The upper housing of a steering servo covers the gears, holds the output and hangs the servo on its bracket. Origin: middle of the servo's underside, z up.

- It joins the case below at z = 22.3, 39.5 × 19.8 mm, over a locating lip 37.4 × 17.7 mm and 0.9 mm high, by four 1.7 mm screws at (±17.5, ±7.65) with tips at z = 27.45.
- Output at x = −9.8: bronze bush 8.04 × 6 × 2 mm at z = 33 to 35; wheel radius 8.83 mm at z = 25.8 to 29.8. A tab 24° wide, radius 6.6 mm, up to z = 32.3, points to −x at mid travel and must stop at ±95° under 0.29 N·m.
- Two 1.5 mm gear pins need their tops held: x = 1.2, from its gear at z = 31.4 to 33.1; x = 10.2, from z = 32.5 to 33.7. Their gears reach 7.8 mm from the pins, and up to z = 32.5.
- Bracket: face at z = 24.2, with a 40.5 × 20.5 mm window round the case; bolts at (±24.5, ±5) in 3.4 mm eyelets, with rubber around.
- The horn sweeps at z = 36.5 and pulls 18 N at z = 42.1.

Damp, −10 to 60 °C; 2,000 a year.

Bush, pin sockets and stops all have to keep their places relative to the gears, so one PA6-GF30 moulding holds them. Walls are about 1 mm, and about 0.8 mm beside the output wheel, where the width runs out. Over the pin sockets 0.7 mm is left at x = 1.2 and 0.5 mm at x = 10.2.

The bush is pressed up from inside to a shoulder in a turret that ends at z = 36, 0.5 mm under the horn. Two stops hang beside it. At stall the tab pushes with 0.29/0.00565 = 51 N on about 4 mm², or 13 MPa.

The lugs are 1.6 mm thick. The horn's sideways pull acts 16.3 mm above them and puts about 15 N on each bolt. At 4.75 mm from the wall, on half a lug, that is 20 MPa before counting the gusset. Their slots are 4.2 mm wide, for rubber round the eyelets, and open at the end so that the rubber can be pushed on.

The shell drafts both ways from the lugs' underside, where the mould parts. The lugs, gussets, hump and stops are drawn upright, up to 3 mm high, and need the same 0.5° before the mould is cut.

CAD program (FreeCAD, mm):

```python
"""Top case."""

import FreeCAD as App
import Part
from FreeCAD import Vector
import math

BOLT_X = 24.5
BOLT_Y = 5
OUT_X = -9.8
STOP_ANGLE = 95
STAGES = [(0.25, 11, 61), (0.3, 12, 48), (0.4, 10, 35), (0.5, 10, 34)]
SHIFT = 0.35  # pinions outward, wheels inward
CENTRES = [m * (a + b) / 2 for m, a, b in STAGES]
MID_X = OUT_X + CENTRES[3]
MOTOR_X = MID_X + CENTRES[0]
CASE_L, CASE_W, CASE_R = 39.5, 19.8, 1.5  # at the lugs' underside
WALL, DRAFT, FIT = 1.0, 0.5, 0.05
SEAM_Z = 22.3
SCREW_X, SCREW_Y = 17.5, 7.65  # case screws
CASE_SCREW_PILOT = 1.45
POST_R = 1.85  # corner posts
LEAD_IN = 0.3
ROOT_R = 0.3  # inside corners of the mouldings
PIN_BOSS_D = 3.2
SHOULDER_Z, TOP_Z, TURRET_Z = 33.9, 34.5, 36
NOSE_X, NOSE_Z = -17.7, 30.4  # the bevel at the output's end
SLOPE_X, SLOPE_Z = 2.5, 31.3  # where the shoulder starts to fall, and where it ends
TOP_EDGE_R, PLATFORM_EDGE_R = 0.6, 0.2
PLATFORM_X0, PLATFORM_X1, PLATFORM_W = -17.6, 0.9, 16.8
SCALLOP_X, SCALLOP_R = 2.8, 3.3
DIMPLE_X, DIMPLE_Y, DIMPLE_R, DIMPLE_DEPTH = -1.4, 5.8, 2, 0.35
HUMP_X0, HUMP_X1, HUMP_FOOT_X, HUMP_FOOT_Z, HUMP_W = 2.2, 13.7, 16.4, 31.5, 16.2
LABEL_RIM, LABEL_DEPTH = 0.7, 0.2
TURRET_FOOT_D, TURRET_TOP_D, TURRET_R, TURRET_BLEND_R, TURRET_HOLE = 13.6, 10.4, 2, 1.5, 6.6
LUG_Z, LUG_T, LUG_W, LUG_END_X, LUG_SLOT = 25, 1.6, 16, 26.6, 4.2  # inside the rubber
GUSSET_T, GUSSET_TOP_Z, GUSSET_END_X = 1.2, 29.6, 23.5
PILOT_TOP_Z = 29.4
STOP_R0, STOP_R1, STOP_ARC, STOP_Z = 4.7, 7, 28, 30.2
WHEEL_ROOM = 0.2  # round the output gear's teeth
PIN_D = 1.5
LONG_PIN_L, LONG_PIN_Z = 11.8, 21.3
SHORT_PIN_L, SHORT_PIN_Z = 7.8, 25.9
PIN_END_ROOM = 0.1
HEAD_ROOM = 0.2
GEAR2_Z = 24.2
GEAR2_H = 8.3
GEAR3_Z = 25.8
GEAR3_H = 6.7
GEAR3_DISH = 1.1
TAB_ARC = 24
RING_D = 8
RING_H = 2
BUSH_Z = 33
CORNERS = [(i * SCREW_X, j * SCREW_Y) for i in (-1, 1) for j in (-1, 1)]


def mouth(d, size, place):
    """A 45 degree lead-in for a hole of diameter d that opens downward."""
    return Part.makeCone(d / 2 + size, d / 2, size, place)


def rounded_rectangle(x, z, length, width, radius):
    """A wire about (x, 0) at a level."""
    dx, dy = length / 2 - radius, width / 2 - radius
    arcs = []
    for k, (i, j) in enumerate(((1, 1), (-1, 1), (-1, -1), (1, -1))):
        centre = Vector(x + i * dx, j * dy, z)
        arcs.append(Part.makeCircle(radius, centre, Vector(0, 0, 1), 90 * k, 90 * k + 90))
    edges = []
    for k, arc in enumerate(arcs):
        following = arcs[(k + 1) % 4]
        edges += [arc, Part.makeLine(arc.Vertexes[-1].Point, following.Vertexes[0].Point)]
    return Part.Wire(edges)


def case_outline(z, inset):
    """The case's rounded rectangle, smaller by inset a side."""
    return rounded_rectangle(0, z, CASE_L - 2 * inset, CASE_W - 2 * inset, CASE_R - inset)


def room_outline(z, inset):
    """The inside of the case, between its corner posts."""
    x, y = CASE_L / 2 - WALL - inset, CASE_W / 2 - WALL - inset
    r = POST_R - 0.1 + inset
    mid = r * math.sqrt(0.5)
    corners = []
    for i, j in ((1, 1), (-1, 1), (-1, -1), (1, -1)):
        points = [
            Vector(i * x, j * (SCREW_Y - r), z),
            Vector(i * SCREW_X, j * (SCREW_Y - r), z),
            Vector(i * (SCREW_X - mid), j * (SCREW_Y - mid), z),
            Vector(i * (SCREW_X - r), j * SCREW_Y, z),
            Vector(i * (SCREW_X - r), j * y, z),
        ]
        corners.append(points if i * j > 0 else points[::-1])
    edges = []
    for k, p in enumerate(corners):
        edges += [
            Part.makeLine(p[0], p[1]),
            Part.Arc(p[1], p[2], p[3]).toShape(),
            Part.makeLine(p[3], p[4]),
            Part.makeLine(p[4], corners[(k + 1) % 4][0]),
        ]
    return Part.Wire(edges)


def drafted(outline, z0, z1):
    """A solid on an outline at z0 that narrows toward z1."""
    inset = abs(z1 - z0) * math.tan(math.radians(DRAFT))
    return Part.makeLoft([outline(z0, 0), outline(z1, inset)], True, True)


def is_upright(edge):
    middle = (edge.FirstParameter + edge.LastParameter) / 2
    return abs(edge.tangentAt(middle).z) > 0.9


def room_body(z0, z1):
    """The room from its mouth at z0 to z1, drafted, and rounded where posts meet the walls."""
    body = drafted(room_outline, z0, z1)
    reach = -WALL - ROOT_R
    upright = [e for e in body.Edges if is_upright(e)]
    return body.makeFillet(1.5 * ROOT_R, [e for e in upright if abs(e.CenterOfMass.x) > CASE_L / 2 + reach or abs(e.CenterOfMass.y) > CASE_W / 2 + reach])


def side_block(points, width):
    """A profile seen from the side, extruded to a width about the middle."""
    corners = [Vector(x, -width / 2, z) for x, z in points]
    return Part.Face(Part.makePolygon(corners + corners[:1])).extrude(Vector(0, width, 0))


def sector(z, x, r0, r1, start, arc, height):
    outer = Part.makeCylinder(r1, height, Vector(0, 0, 0), Vector(0, 0, 1), arc)
    piece = outer.cut(Part.makeCylinder(r0, height))
    placement = App.Placement(Vector(x, 0, z), App.Rotation(Vector(0, 0, 1), start))
    return piece.transformed(placement.toMatrix())


def make_lugs():
    """Both lugs, with a slot for each bolt that opens toward the end."""
    outline = rounded_rectangle(0, LUG_Z, 2 * LUG_END_X, LUG_W, 0.5)
    lugs = Part.Face(outline).extrude(Vector(0, 0, LUG_T))
    for i in (-1, 1):
        for j in (-1, 1):
            lugs = lugs.cut(Part.makeCylinder(LUG_SLOT / 2, LUG_T, Vector(i * BOLT_X, j * BOLT_Y, LUG_Z)))
            x = BOLT_X if i > 0 else -BOLT_X - LUG_SLOT
            lugs = lugs.cut(Part.makeBox(LUG_SLOT, LUG_SLOT, LUG_T, Vector(x, j * BOLT_Y - LUG_SLOT / 2, LUG_Z)))
    return lugs


def tip_radius(module, teeth, shift):
    return module * (teeth / 2 + 1 + shift)


def roof_profile(inset):
    """The top case from the side: a bevelled nose, a flat and a falling shoulder."""
    end = CASE_L / 2
    nose = math.atan2(SHOULDER_Z - NOSE_Z, end + NOSE_X)
    slope = math.atan2(SHOULDER_Z - SLOPE_Z, end - SLOPE_X)
    return [
        (-end - 1, 0),
        (end + 1, 0),
        (end + 1, SLOPE_Z - math.tan(slope) - inset / math.cos(slope)),
        (SLOPE_X - inset * math.tan(slope / 2), SHOULDER_Z - inset),
        (NOSE_X + inset * math.tan(nose / 2), SHOULDER_Z - inset),
        (-end - 1, NOSE_Z - math.tan(nose) - inset / math.cos(nose)),
    ]


def hump_profile(inset):
    foot_z = HUMP_FOOT_Z - 2 * inset
    lean = (HUMP_FOOT_X - HUMP_X1) / (TOP_Z - HUMP_FOOT_Z)
    top_z, top_x = TOP_Z - inset * (1 + LABEL_DEPTH / WALL), HUMP_X1 - inset / 4
    return [(HUMP_X0 + inset, foot_z), (top_x + lean * (top_z - foot_z), foot_z), (top_x, top_z), (HUMP_X0 + inset, top_z)]


wheel_reach = tip_radius(STAGES[3][0], STAGES[3][2], -SHIFT) + WHEEL_ROOM
between_posts = room_body(SEAM_Z, TOP_Z)
under_hump = side_block(hump_profile(WALL), HUMP_W - 2 * WALL).common(between_posts)
room = between_posts.common(side_block(roof_profile(WALL), 2 * CASE_W)).removeSplitter()
room = room.makeFillet(ROOT_R, [e for e in room.Edges if e.CenterOfMass.z > SEAM_Z + FIT and not is_upright(e)])
room = room.fuse(under_hump).removeSplitter()
wheel_h = STOP_Z - SEAM_Z
wheel = Part.makeCone(wheel_reach + wheel_h * math.tan(math.radians(DRAFT)), wheel_reach, wheel_h, Vector(OUT_X, 0, SEAM_Z))
room = room.fuse(wheel).removeSplitter()

# shell, drafted both ways from the lugs' underside
case = drafted(case_outline, LUG_Z, TOP_Z)
case = case.common(side_block(roof_profile(0), 2 * CASE_W)).removeSplitter()
roof = [e for e in case.Edges if e.CenterOfMass.z > SLOPE_Z - FIT and e.CenterOfMass.x > NOSE_X + FIT]
case = case.makeFillet(TOP_EDGE_R, [e for e in roof if abs(e.CenterOfMass.y) > 1 or e.CenterOfMass.x > CASE_L / 3])
case = case.fuse(drafted(case_outline, LUG_Z, SEAM_Z)).removeSplitter()

# platform with its scallop, two dimples and the turret
platform_x = (PLATFORM_X0 + PLATFORM_X1) / 2
platform_l = PLATFORM_X1 - PLATFORM_X0
platform_h = TOP_Z - SHOULDER_Z
inset = platform_h * math.tan(math.radians(15))
platform = Part.makeLoft([
    rounded_rectangle(platform_x, SHOULDER_Z, platform_l, PLATFORM_W, TOP_EDGE_R),
    rounded_rectangle(platform_x, TOP_Z, platform_l - 2 * inset, PLATFORM_W - 2 * inset, TOP_EDGE_R - inset),
], True, True)
platform = platform.cut(Part.makeCone(SCALLOP_R, SCALLOP_R + inset, platform_h, Vector(SCALLOP_X, 0, SHOULDER_Z)))
platform = platform.makeFillet(PLATFORM_EDGE_R, [e for e in platform.Edges if e.CenterOfMass.z > TOP_Z - 0.01])
case = case.fuse(platform).removeSplitter()
turret = Part.makeCone(TURRET_FOOT_D / 2, TURRET_TOP_D / 2, TURRET_Z - TOP_Z, Vector(OUT_X, 0, TOP_Z))
turret = turret.makeFillet(TURRET_R, [e for e in turret.Edges if e.CenterOfMass.z > TURRET_Z - 0.01])
case = case.fuse(turret).removeSplitter()
foot = [e for e in case.Edges if isinstance(e.Curve, Part.Circle) and abs(e.Curve.Center.z - TOP_Z) < 1e-3 and abs(e.Curve.Radius - TURRET_FOOT_D / 2) < 1e-3]
case = case.makeFillet(TURRET_BLEND_R, foot)
for y in (-DIMPLE_Y, DIMPLE_Y):
    case = case.cut(Part.makeSphere(DIMPLE_R, Vector(DIMPLE_X, y, TOP_Z + DIMPLE_R - DIMPLE_DEPTH)))

# hump with the label's recess
case = case.fuse(side_block(hump_profile(0), HUMP_W)).removeSplitter()
label_w = HUMP_W - 2 * LABEL_RIM
case = case.cut(Part.makeBox(HUMP_FOOT_X, label_w, LABEL_DEPTH, Vector(HUMP_X0 + LABEL_RIM, -label_w / 2, TOP_Z - LABEL_DEPTH)))

# slotted lugs, each with a gusset
case = case.fuse(make_lugs()).removeSplitter()
wall = CASE_L / 2 - WALL / 4
for way in (-1, 1):
    gusset = side_block([(way * wall, LUG_Z + LUG_T), (way * GUSSET_END_X, LUG_Z + LUG_T), (way * wall, GUSSET_TOP_Z)], GUSSET_T)
    case = case.fuse(gusset).removeSplitter()
case = case.cut(room)

# seat of the upper bush, and the two stops
seat = Vector(OUT_X, 0, SHOULDER_Z - WALL)
case = case.cut(Part.makeCylinder(RING_D / 2, BUSH_Z + RING_H - SHOULDER_Z + WALL, seat))
case = case.cut(mouth(RING_D, LEAD_IN, seat))
case = case.cut(Part.makeCylinder(TURRET_HOLE / 2, TURRET_Z - SHOULDER_Z + 2 * WALL, seat))
face = 180 - STOP_ANGLE - TAB_ARC / 2
for start in (face - STOP_ARC, -face):
    stop = sector(STOP_Z, OUT_X, STOP_R0, STOP_R1, start, STOP_ARC, SHOULDER_Z - WALL / 2 - STOP_Z)
    case = case.fuse(stop).removeSplitter()

# sockets for the gear pins
for x, z, end in ((MID_X, GEAR3_Z + GEAR3_H - GEAR3_DISH, LONG_PIN_Z + LONG_PIN_L), (MOTOR_X, GEAR2_Z + GEAR2_H, SHORT_PIN_Z + SHORT_PIN_L)):
    place = Vector(x, 0, z + HEAD_ROOM)
    case = case.fuse(Part.makeCylinder(PIN_BOSS_D / 2, SHOULDER_Z - WALL / 2 - z, place)).removeSplitter()
    case = case.cut(Part.makeCylinder(PIN_D / 2, end + PIN_END_ROOM - z - HEAD_ROOM, place))
    case = case.cut(mouth(PIN_D, LEAD_IN, place))
for x, y in CORNERS:
    place = Vector(x, y, SEAM_Z)
    case = case.cut(Part.makeCylinder(CASE_SCREW_PILOT / 2, PILOT_TOP_Z - SEAM_Z, place))
    case = case.cut(mouth(CASE_SCREW_PILOT, LEAD_IN, place))

result = case.removeSplitter()
Part.show(result)
```
